- Foot and crash guard under each motor of a quadcopter that weighs 0.64 kg ready to fly; 2,000 a year.
- Datum: motor axis at the arm's underside, x outwards.
- The arm is 5 mm thick. Its end is about 24 mm wide at the motor and closes to a rounded point at x = 18.3. A 7 mm hole on the motor axis clears the clip on the motor's shaft, and runs on through the guard.
- Four M3 x 10 screws pass from below through guard and arm into the motor, which takes 2.4 mm of thread at most. They lie at 45° to the arm, two at 8 mm radius and two at 9.5 mm. Heads: 5.7 mm wide, 1.65 mm high, 250 N clamp each.
- The motor's thrust, 9.1 N, pulls on the same screws.
- Other screw heads under the aircraft reach 4.45 mm below the arm and must stay off the ground.

The motor screws set the height. With 3.3 mm of guard and 5 mm of arm, an M3 x 10 enters the motor by 1.7 mm, 0.7 mm short of its limit. The heads sit in pockets 2 mm deep, above the ground. Together that makes 5.3 mm under the arm, which also keeps the other screw heads off the floor.

The 0.7 mm is there for errors. A screw may be 0.29 mm over length and the print 0.3 mm thin. With only 2.7 mm of guard between pockets and arm, the screw would then go 2.89 mm in, 0.49 mm too far, and might reach the winding. With 3.3 mm and the same errors it enters by 2.29 mm at most and 1.11 mm at least. The screw's point takes about 0.4 mm of that, which leaves one full thread: 250 N on some 3.5 mm² is 71 MPa in shear, and the motor's 7075 aluminium bears about 300. The motor screws' heads have 0.35 mm of air, 0.05 mm in a pocket printed 0.3 mm shallow; the lowest of the other heads has 0.85 mm, 0.55 mm with a thin print. With 4.5 mm under the arm and pockets 1.8 mm deep they would have only 0.15 mm and 0.05 mm, and the same errors would put both on the floor. Arms vary in thickness too, so try a screw in guard and arm before the motor goes on: it must stand out 1.1 mm at least and 2.4 mm at most.

I print it in PA12 powder, which needs no tool. A plain two-part mould would make it too, since the pockets open downwards, the bed opens upwards and nothing is undercut. At 2,000 a year that is worth pricing. The pockets run out to the side, so one shape covers both screw radii, while the holes stay round and each head bears all round. 250 N on 17 mm² is 15 MPa. Nylon creeps under that, so the screws need a check now and then.

The bed follows the arm with 0.3 mm of play. A wall rises 4.4 mm round the arm's point, 2 mm thick at its tip, to take the first knock. The heel slopes up so that it doesn't catch in grass.

The model, in FreeCAD:

```python
"""Arm guard. A skid under the motor, with a wall round the arm's point. Origin on the motor axis, at the floor."""

import math
import FreeCAD as App
import Part
from FreeCAD import Vector

ARM_W = 10
ARM_T = 5
ARM_Z = 5.3  # underside of the arms; the lowest of the other screw heads is 0.85 off the ground
ARM_TOP = ARM_Z + ARM_T
M3 = 3
ARM_TIP = [(-16.5, ARM_W / 2, 14), (-6, 12.4, 4), (0, 10.4, 4), (6, 12.8, 3.5), (10, 8.3, 6), (19.6, 0, 2.5)]  # about the motor axis
SHAFT_CLEAR = 7  # under the motor's clip
BELL_D = 27.9
MOTOR_HOLES = (16, 19)  # M3 pairs, standard 16 x 19 pattern
HEAD_POCKET = 6.3  # for an M3 button head
GUARD_HALF = [(-17, 0, 0), (-17, 5.2, 1), (-5.5, 12, 4), (0, 11.6, 6), (6.5, 13.4, 4), (11.4, 9.3, 6), (22.6, 0, 3.5)]
GUARD_WALL, GUARD_RAMP, GUARD_HEEL, PRINT_PLAY = 4.4, (6, 11.5), 2.6, 0.3
MOTOR_SCREW, MOTOR_GRIP = 10, 1.7  # the screws' length, and how far they enter the motor, which takes 2.4 at most; the rest is for a long screw and a thin print
GUARD_SEAT = round(ARM_TOP + MOTOR_GRIP - MOTOR_SCREW, 1)


def turned(point, degrees):
    c, s = math.cos(math.radians(degrees)), math.sin(math.radians(degrees))
    return (point[0] * c - point[1] * s, point[0] * s + point[1] * c, *point[2:])


def flipped(corners):
    return [(x, -y, r) for x, y, r in reversed(corners)]


def both_sides(half):
    """The whole outline from its +y half. Sharp points on the centre line only mark where the half ends."""
    return [c for c in half if c[1] or c[2]] + flipped([c for c in half if c[1]])


def outline(corners):
    """A face from corners (x, y, radius): straight lines and tangent arcs."""
    points, bends = [Vector(x, y, 0) for x, y, _ in corners], []
    for k, (_, _, radius) in enumerate(corners):
        at = points[k]
        back, on = (points[k - 1] - at).normalize(), (points[(k + 1) % len(points)] - at).normalize()
        half = back.getAngle(on) / 2
        reach = radius / math.tan(half)
        middle = at + (back + on).normalize() * (radius / math.sin(half) - radius)
        bends.append((at + back * reach, middle, at + on * reach, radius))
    edges = []
    for (start, middle, end, radius), following in zip(bends, bends[1:] + bends[:1]):
        if radius:
            edges.append(Part.Arc(start, middle, end).toShape())
        edges.append(Part.LineSegment(end, following[0]).toShape())
    return Part.Face(Part.Wire(edges))


MOTOR_SCREWS = [turned((MOTOR_HOLES[k % 2] / 2, 0), 45 + 90 * k) for k in range(4)]

heel, top = GUARD_HALF[0][0], ARM_Z + GUARD_WALL
guard = outline(both_sides(GUARD_HALF)).extrude(Vector(0, 0, top))

# the arm's bed
bed = outline(both_sides([(2 * heel, ARM_W / 2, 0), *ARM_TIP])).makeOffset2D(PRINT_PLAY)
bed.translate(Vector(0, 0, ARM_Z))
guard = guard.cut(bed.extrude(Vector(0, 0, top)))

# the wall rises toward the point, and the heel lifts off the ground
for profile in (
    [(heel, ARM_Z), (GUARD_RAMP[0], ARM_Z), (GUARD_RAMP[1], top), (heel, top)],
    [(heel, 0), (heel + 2 * GUARD_HEEL, 0), (heel, GUARD_HEEL)],
):
    points = [Vector(x, -BELL_D, z) for x, z in profile]
    face = Part.Face(Part.makePolygon(points + points[:1]))
    guard = guard.cut(face.extrude(Vector(0, 2 * BELL_D, 0)))

# round holes, so that each head bears all round
for x, y in MOTOR_SCREWS:
    guard = guard.cut(Part.makeCylinder((M3 + PRINT_PLAY) / 2, ARM_Z, Vector(x, y, 0)))

# head pockets, open to the side
r = HEAD_POCKET / 2
near, far = MOTOR_HOLES[0] / 2, MOTOR_HOLES[0] * 3 / 2
slot = Part.Face(Part.Wire([
    Part.Arc(Vector(near, r, 0), Vector(near - r, 0, 0), Vector(near, -r, 0)).toShape(),
    Part.LineSegment(Vector(near, -r, 0), Vector(far, -r, 0)).toShape(),
    Part.Arc(Vector(far, -r, 0), Vector(far + r, 0, 0), Vector(far, r, 0)).toShape(),
    Part.LineSegment(Vector(far, r, 0), Vector(near, r, 0)).toShape(),
]))
pocket = slot.extrude(Vector(0, 0, GUARD_SEAT))
for k in range(4):
    guard = guard.cut(pocket.rotated(Vector(0, 0, 0), Vector(0, 0, 1), 45 + 90 * k))

guard = guard.cut(Part.makeCylinder(SHAFT_CLEAR / 2, ARM_Z))

result = guard.removeSplitter()
Part.show(result)
```
